A control rod on our horn is adjustable in length: a 3.5 mm rod slides inside a sleeve of 5.0 mm outside diameter, and a thumbscrew locks it. The sleeve's wall is only 0.7 mm, so it can't hold a thread. Please design the piece that gives the screw its thread. The sleeve has a 3.2 mm hole in its side for the screw. The screw is M3 x 0.5, 11 mm long under a 9 mm knurled head. When it bears on the rod, the underside of its head is 12.7 mm from the sleeve's axis, and it must still have room to tighten. The rod must not slip under 82 N along its length. Players reset it by hand, often. Dark finish, 300 a year.

The screw pushes the rod one way and its thread the other, so the piece should reach right round the sleeve rather than hang on a joint at its side. I turn a small nickel silver barrel, 8 mm across and 12 mm long, and drill it crosswise at 5.05 mm for the sleeve. It is brazed there and plated in black nickel, with the thread masked.

The thread has 5 mm of length beyond the sleeve, ten turns, which will stand frequent use. The barrel ends 7.5 mm from the sleeve's axis, so the screw's head keeps 5 mm of room. Toward the head it narrows to 5.4 mm.

To hold 82 N with a friction of 0.2 on both sides of the rod, the screw must press with about 205 N. The metal left on either side of the cross hole is 12.7 mm² in all, so it sees only 16 MPa.

CAD program (CadQuery, mm):

```python
"""Lock collar."""

import cadquery as cq

SHANK_D = 5
ROD = 3
COLLAR_D = 8
COLLAR_L = 12
COLLAR_BACK = 4.5

# A round piece about z, from its half section (radius, z).
collar_blank = (
    cq.Workplane("XZ")
    .polyline([
        (0, -COLLAR_BACK),
        (COLLAR_D / 2, -COLLAR_BACK),
        (COLLAR_D / 2, 3.5),
        (2.7, 5),
        (2.7, COLLAR_L - COLLAR_BACK),
        (ROD / 2, COLLAR_L - COLLAR_BACK),
        (ROD / 2, 0),
        (0, 0),
    ])
    .close()
    .revolve(360, (0, 0, 0), (0, 1, 0))
)

collar_hole = cq.Workplane("YZ").circle((SHANK_D + 0.05) / 2).extrude(COLLAR_D, both=True)

result = collar_blank.cut(collar_hole)
```
